Please design the piece that joins two tie rods to a lever in an exoskeleton's knee. The rods pull it upward with up to 4.6 kN, and the lever swings about 27° each way against it.

The origin is the lever pin's axis, on the centre plane of the strut.

- Pin: 10 mm, with a head and a clip that allow 26 mm between them.
- Lever eye: 12 mm radius, 10 mm thick, centred, with a 1 mm bush flange on one side.
- Below the pin, the lever's round housing comes within 15 mm of the pin's axis.
- Tie rods: 27.5 mm either side of centre, ending in a 10 mm stub: 2 mm of relief under the shoulder, then 8 mm of M6 thread. Their shoulders stand 24 mm above the pin.
- The walls on either side are 70 mm apart.

It runs indoors for many thousands of steps. We need two a year.

The rods stand wider than the pin's head and clip, so the shape is a T: a bridge across the top and two legs down to the pin. It is milled flat from 18 mm of 7075-T6, and both eyes are then reamed in line in a jig.

The slot is 12.4 mm wide, for the eye, its flange and some side play. The legs are 6.8 mm thick, which makes up the pin's 26 mm. They end 9.5 mm below the pin. Their farthest corner is then 13.1 mm from its axis and misses the housing at any angle.

The bridge is the weak spot. Each rod pulls 2.3 kN about 18 mm outside the middle of a leg, and over the slot 9.5 mm of height remains: 41,000 / (18 × 9.5² / 6) = 151 MPa. That is under a third of the alloy's yield. The bridge's 10 mm also takes the whole M6 thread, so no nuts are needed below. At 67 mm wide it clears the walls by 1.5 mm each.

The model, in OpenSCAD:

```openscad
// Clevis.

$fn = 96;

LEVER = 75;
ANCHOR = 295;
PIN_D = 10;
STRUT_L = ANCHOR - LEVER;
ROD_Y = 27.5;
BRIDGE_TOP = -196;
BRIDGE_T = 10;
CLEVIS_W = 18;
CLEVIS_GAP = 12.4;
CLEVIS_HALF = 13;
ROD_D = 6;
FILLET_R = 4;
GAP_R = 3.2;
eps = 0.01;

// An outline from its right half.
function symmetric(points) = concat(
    points,
    [for (i = [len(points) - 1 : -1 : 0]) if (points[i].x != 0) [-points[i].x, points[i].y]]
);

module outline(top) {
    difference() {
        // Round the inner corners between the fork and the bridge
        offset(r = -FILLET_R) offset(delta = FILLET_R)
            polygon(symmetric([
                [CLEVIS_HALF, -9.5],
                [CLEVIS_HALF, top - BRIDGE_T],
                [ROD_Y + 6, top - BRIDGE_T],
                [ROD_Y + 6, top]
            ]));
        offset(r = GAP_R)
            square([CLEVIS_GAP - 2 * GAP_R, 2 * (top - BRIDGE_T) + 1 - 2 * GAP_R], center = true);
    }
}

// Lies flat: x across the fork, y up the strut, the pin at the origin.
module clevis() {
    top = BRIDGE_TOP + STRUT_L;
    difference() {
        linear_extrude(CLEVIS_W, center = true) outline(top);
        // Pin hole
        rotate([0, 90, 0])
            cylinder(d = PIN_D, h = 2 * CLEVIS_HALF + 2 * eps, center = true);
        // Rod holes
        for (x = [-ROD_Y, ROD_Y])
            translate([x, top + eps, 0]) rotate([90, 0, 0])
                cylinder(d = ROD_D, h = BRIDGE_T + 2 * eps);
    }
}

clevis();
```
